A robotic lawn mower keeps its electronics in a plastic tub under a metal lid with a flat flange, and this part keeps hose water out of the joint (IP45). It lies in a groove 2.3 mm deep, 3.6 mm wide at the mouth and 3.4 mm at the floor. From the middle of the rear axle, x forward, the groove's centre line runs through the corners (262, ±52), (212, ±100) and (-70, ±100), rounded with 16, 24 and 10 mm. Fourteen screws, at most 160 mm apart (across the rear), pull the lid down until it touches the rim; it comes off for service and must seal again. The mower stands outdoors all year, and 20,000 are built annually.

The lid lands on the rim, so the groove alone sets the squeeze. A round cord of 3 mm in a depth of 2.3 mm is pressed by 0.7 mm, or 23%. That seals, yet stays soft enough for a plastic rim whose screws stand about 70 mm apart on average (995 mm round, fourteen screws). The widest gap, 160 mm across the rear, counts most: if the joint opens there by 0.2 mm, 0.5 mm of squeeze is left, or 17%, which still seals. The cord fills 7.1 of the groove's 8.1 mm², so the rubber has somewhere to go and can't hold the lid up.

I choose silicone because it keeps its spring through frost and summer heat and can be used again after service. The ring is pressed in one piece to the shape of the groove. A cord cut to length would be cheaper to tool, but its butt joint is the likeliest leak, and a ready-shaped ring lies in the corners by itself while the lid comes down.

The part in CadQuery (millimetres):

```python
"""Housing seal, drawn round as when free, but at mid-depth of the groove: it overlaps floor and lid by 0.35 each, which is the squeeze. X and Y start at the middle of the rear axle, Z at the ground, 84 mm below the axle."""

import math
import cadquery as cq

rim_z = 120
tub_half, tub_rear = 100, -70
tub_plan = [(262, 0, 0), (262, 52, 16), (212, tub_half, 24), (tub_rear, tub_half, 10)]  # left half of the groove's centre line: x, y, radius
seal_d = 3
groove_deep = 2.3


def both(half):
    """A whole outline from its left half."""
    return [c for c in half if c[1] or c[2]] + [(x, -y, r) for x, y, r in reversed(half) if y]


def outline(corners, z=0):
    """A closed wire with rounded corners."""
    points = [cq.Vector(x, y, 0) for x, y, r in corners]
    spans = []
    for k, (p, (x, y, r)) in enumerate(zip(points, corners)):
        a = (p - points[k - 1]).normalized()
        b = (points[(k + 1) % len(points)] - p).normalized()
        half = a.getAngle(b) / 2
        start = p - a * (r * math.tan(half))
        middle = p + (b - a).normalized() * (r * (1 / math.cos(half) - 1))
        end = p + b * (r * math.tan(half))
        spans.append((start, middle, end))
    wire = cq.Workplane("XY", origin=(0, 0, z)).moveTo(spans[-1][2].x, spans[-1][2].y)
    for start, middle, end in spans:
        wire = wire.lineTo(start.x, start.y).threePointArc((middle.x, middle.y), (end.x, end.y))
    return wire.close().val()


path = outline(both(tub_plan), rim_z - groove_deep + seal_d / 2 - 0.35)
start = cq.Plane(origin=path.positionAt(0), normal=path.tangentAt(0))

result = cq.Workplane(start).circle(seal_d / 2).sweep(path, transition="transformed")
```
